A crawler's track tensioner pushes the idler forward and needs something solid in the side frame to push against. That is this part's job.

All positions are from the tensioner's axis, and rearward from the face that takes the thrust:
- Thrust: 37.4 kN at worst, from a piston head of 55 diameter.
- The piston's spigot is 30 in diameter with a flat 11 from the axis on the outboard side, parallel for 18 and then coned. It must not turn or slip out, and must be releasable from below.
- Frame: walls 70 to each side, underside of the top 58 above, top face 66 above, inside corners of radius 10. The top gets a notch 30.4 wide, its length cut to suit this part.
- A roller of 130 diameter turns 103 below and 58 behind. Its waist, 80 in diameter and 60 wide in the middle, leaves room for a key from below.
- An M8 cover screw comes through the outboard wall 2 above and 8 behind; its thread must stay free of weld.
- Yearly need: 400.

37.4 kN in the middle of a 140 mm span decides the thickness. If the two walls alone carry it, the bending moment is about 1.05 kN m. At the hole a 20 mm plate then sees some 210 MPa, against a yield stress of 345 for S355 of that thickness. A 15 mm plate would pass the yield point.

The outline is laser cut. A 30 mm tenon locates it in the frame's top, and its upper corners are cut off by 10 mm to clear the bends. The foot ends 44 mm below the axis, which leaves 5 mm to the roller.

The hole is 31 mm with a flat, so the spigot enters easily but can't turn. An M10 thread runs up from the foot to the hole, for a set screw that holds the spigot. A scallop of 14 mm radius in the outboard edge keeps the weld away from the cover screw.

The part in build123d (millimetres):

```python
"""Bulkhead. Takes the piston's thrust; the flat in its hole keeps the piston from turning, and a set screw comes up from below. x points outboard and y up; z = 0 is the middle of the thickness, 10 from the thrust face."""

from build123d import *

WALL, BEND_R = 8, 10
CHANNEL_W = 156
CHANNEL_TOP = 280
INSIDE_U = CHANNEL_W / 2 - WALL
ACCESS_Z = 216
TENON_W = 30
SPRING_Z = 214
SPIGOT_D = 30
SPIGOT_FLAT = 11
SPIGOT_PLAY = 1
SET_SCREW = 10
BULKHEAD_T = 20
BULKHEAD_FOOT = 170
SCALLOP_R = 14


def diaphragm(foot):
    """A plate across the channel, with y = 0 on the tensioner's axis; a tenon in the top locates it."""
    with BuildSketch() as outline:
        with Locations((0, foot - SPRING_Z)):
            Rectangle(2 * INSIDE_U, CHANNEL_TOP - WALL - foot, align=(Align.CENTER, Align.MIN))
            chamfer(outline.vertices().group_by(Axis.Y)[-1], BEND_R)
            Rectangle(TENON_W, CHANNEL_TOP - foot, align=(Align.CENTER, Align.MIN))
    return outline.sketch


outline = diaphragm(BULKHEAD_FOOT)
with BuildPart() as plate:
    with BuildSketch():
        add(outline)
        # a scallop keeps the weld off the access cover's rear thread
        with Locations((INSIDE_U, ACCESS_Z - SPRING_Z)):
            Circle(SCALLOP_R, mode=Mode.SUBTRACT)
    extrude(amount=BULKHEAD_T / 2, both=True)
    with BuildSketch():
        Circle((SPIGOT_D + SPIGOT_PLAY) / 2)
        split(bisect_by=Plane.YZ.offset(SPIGOT_FLAT + SPIGOT_PLAY / 2), keep=Keep.BOTTOM)
    extrude(amount=BULKHEAD_T / 2, both=True, mode=Mode.SUBTRACT)
    with BuildSketch(Plane.XZ):
        Circle(SET_SCREW / 2)
    extrude(amount=SPRING_Z - BULKHEAD_FOOT, mode=Mode.SUBTRACT)

result = plate.part
```
